This part fixes an outrunner motor to its bracket and holds stator and bearings. Depths run back from the mounting face; 0° is where the leads leave.

- Bracket: M4 screws, 6 mm deep, at 45°, 135°, 225° and 315°, on 30 and 44 mm circles.
- Bearings 10 x 19 x 5: two from 2.8 to 12.8 deep, one from 41.5 to 46.5. They load it with 650 and 250 N. A turning circlip, 16 mm across, reaches to 1.3 deep.
- Stator: bore 23 ±0.03, from 15.5 to 45.6 deep. 4.3 N m, through a 2 mm pin at 15°, radius 11.5, 19.5 to 35.5 deep.
- Coils and leads: radius 12.9 to 25.8, from 6.4 deep (cable tie 5.6); they need air.
- Grommet: neck 13.2 x 5.2, centred 8 deep.
- Turning can: 63 outside, 59 bore, from 12.7 deep.

Outdoors, up to 90 °C, light. 5,000 a year.

Stator and bearings must share one axis, so plate, skirt and bearing tube are one piece, turned from 6061-T6 bar and anodised.

The tube is 22.94 mm h7, which leaves 0.03 to 0.11 mm in the stator's bore for retaining compound. A 25 mm shoulder stops the stator at 15.5 mm, and a half-round groove takes the pin. The bearing seats are 18.99 mm and end at shoulders round a 17 mm bore; 2 mm of wall remains outside the rear one.

The plate is 6 mm thick, as deep as the screws enter. The skirt ends 12.2 mm deep, 0.5 mm short of the can.

Nine vents, 6 mm wide, stand between the screw arms. They stop 9.7 mm deep, so a closed ring, 2.5 mm deep there and 1.7 mm at the leads' window, ties the skirt together. The quarter over the leads has only 1 mm grooves. The 13 x 5 mm window there squeezes the grommet by 0.2 mm and clears the cable tie.

The model, in build123d:

```python
"""Base."""

import math
from build123d import *

MOTOR_D = 63
LEAD_IN = 0.3
BEARING_D = 19
BEARING_W = 5
M4 = 4
PIN_D, PIN_L = 2, 16  # ISO 2338
BASE_L, PLATE_T = 12.2, 6
CONE_L, CONE_ANGLE, EDGE_R = 10.2, 20, 1
FACE_D = MOTOR_D - 2 * CONE_L * math.tan(math.radians(CONE_ANGLE))
SKIRT_BORE, SKIRT_FLOOR_D = 58.4, 56.2
RECESS_D, RECESS_DEPTH = 21, 2
FRONT_BEARING_Z, BEARING_SEAT_D = -2.8, BEARING_D - 0.01  # 19 M7
MOUNT_CIRCLES, ARMS, MOUNT_MOUTH_D = (30, 44), 4, 4.6  # the 63 mm class's mounting face: 4 x M4 on each circle
VENT_W, VENT_DEPTH, GROOVE_DEPTH = 6, 9.7, 1
VENT_GROUP = [(-22.5, 18), (0, 21.5), (22.5, 18)]  # angle, and radius to the centre of the round end
WINDOW_W, WINDOW_H, WINDOW_Z, WINDOW_FLOOR_R = 13, 5, -8, 20  # the leads' way out
SHOULDER_D, TUBE_BORE, TUBE_END_Z = 25, 17, -46.5
RELIEF_W, RELIEF_DEPTH = 1, 0.2  # at the stator's shoulder
FRONT_SEAT_Z, REAR_SEAT_Z = FRONT_BEARING_Z - 2 * BEARING_W, TUBE_END_Z + BEARING_W
TEETH = 12
CORE_BORE = 23
CORE_Z = -15.5
CORE_ANGLE = 180 / TEETH  # a slot faces the leads' window
TUBE_D = CORE_BORE - 0.06  # h7; in the punched bore it leaves 0.03 to 0.11 for retaining compound
PIN_Z = CORE_Z - 4
DOWN = (Align.CENTER, Align.CENTER, Align.MAX)


def polar(r, angle, z=0):
    return Vector(r * math.cos(math.radians(angle)), r * math.sin(math.radians(angle)), z)


def radial_plane(r, angle, z):
    """A plane that faces outward at that radius, with its y along the motor's axis."""
    return Plane(polar(r, angle, z), x_dir=polar(1, angle + 90), z_dir=polar(1, angle))


def rims(builder, *places):
    """The round edges at these (diameter, level) pairs."""
    circles = builder.edges().filter_by(GeomType.CIRCLE)
    return [e for d, z in places for e in circles if abs(2 * e.radius - d) < 0.01 and abs(e.arc_center.Z - z) < 0.01]


def radial_slots(width, slots):
    """Slots (angle, radius to the centre of the round end) that run out through the rim."""
    with BuildSketch(mode=Mode.PRIVATE) as sketch:
        for angle, end_r in slots:
            with Locations(polar(end_r + MOTOR_D / 4, angle)):
                SlotCenterToCenter(MOTOR_D / 2, width, rotation=angle)
    return sketch.sketch


with BuildPart() as base:
    # Plate, skirt and bearing tube in one
    with BuildSketch(Plane.XZ) as profile:
        Polygon(
            (0, 0), (0, TUBE_END_Z), (TUBE_D / 2, TUBE_END_Z), (TUBE_D / 2, CORE_Z), (SHOULDER_D / 2, CORE_Z),
            (SHOULDER_D / 2, -PLATE_T), (SKIRT_FLOOR_D / 2, -PLATE_T), (SKIRT_BORE / 2, -VENT_DEPTH),
            (SKIRT_BORE / 2, -BASE_L), (MOTOR_D / 2, -BASE_L), (MOTOR_D / 2, -CONE_L), (FACE_D / 2, 0), align=None)
        fillet([v for v in profile.vertices() if v.X > 0 and v.Y >= -PLATE_T], EDGE_R)
        with Locations((TUBE_D / 2, CORE_Z)):
            Rectangle(2 * RELIEF_DEPTH, RELIEF_W, align=(Align.CENTER, Align.MAX), mode=Mode.SUBTRACT)
    revolve(axis=Axis.Z)
    # Bore, recess and the seats of the 6800 bearings, two in front and one behind
    Cylinder(TUBE_BORE / 2, -TUBE_END_Z, align=DOWN, mode=Mode.SUBTRACT)
    Cylinder(RECESS_D / 2, RECESS_DEPTH, align=DOWN, mode=Mode.SUBTRACT)
    Cylinder(BEARING_SEAT_D / 2, -FRONT_SEAT_Z, align=DOWN, mode=Mode.SUBTRACT)
    with Locations((0, 0, REAR_SEAT_Z)):
        Cylinder(BEARING_SEAT_D / 2, BEARING_W, align=DOWN, mode=Mode.SUBTRACT)
    chamfer(rims(base, (RECESS_D, 0), (BEARING_SEAT_D, -RECESS_DEPTH), (BEARING_SEAT_D, TUBE_END_Z), (TUBE_D, TUBE_END_Z)), LEAD_IN)
    # Three groups of vents; over the leads the fourth group is only shallow grooves
    vents = [(360 / ARMS * group + angle, end_r) for group in range(1, ARMS) for angle, end_r in VENT_GROUP]
    extrude(radial_slots(VENT_W, vents), -VENT_DEPTH, mode=Mode.SUBTRACT)
    extrude(radial_slots(VENT_W, VENT_GROUP), -GROOVE_DEPTH, mode=Mode.SUBTRACT)
    # Mounting holes, on the arms between the groups
    for circle in MOUNT_CIRCLES:
        with PolarLocations(circle / 2, ARMS, start_angle=180 / ARMS):
            CounterSinkHole(M4 / 2, MOUNT_MOUTH_D / 2, PLATE_T + EDGE_R, counter_sink_angle=90)
    # Window for the leads
    with BuildSketch(radial_plane(WINDOW_FLOOR_R, 0, WINDOW_Z)):
        SlotOverall(WINDOW_W, WINDOW_H)
    extrude(amount=MOTOR_D / 2, mode=Mode.SUBTRACT)
    # Half-round groove for the locking pin
    groove = polar(CORE_BORE / 2, CORE_ANGLE, PIN_Z - PIN_L / 2)
    with BuildSketch(Plane(groove, x_dir=(0, 0, 1), z_dir=(0, 1, 0))):
        SlotCenterToCenter(PIN_L, PIN_D)
        split(bisect_by=Plane.XZ)
    revolve(axis=Axis(groove, (0, 0, 1)), mode=Mode.SUBTRACT)

result = base.part
```
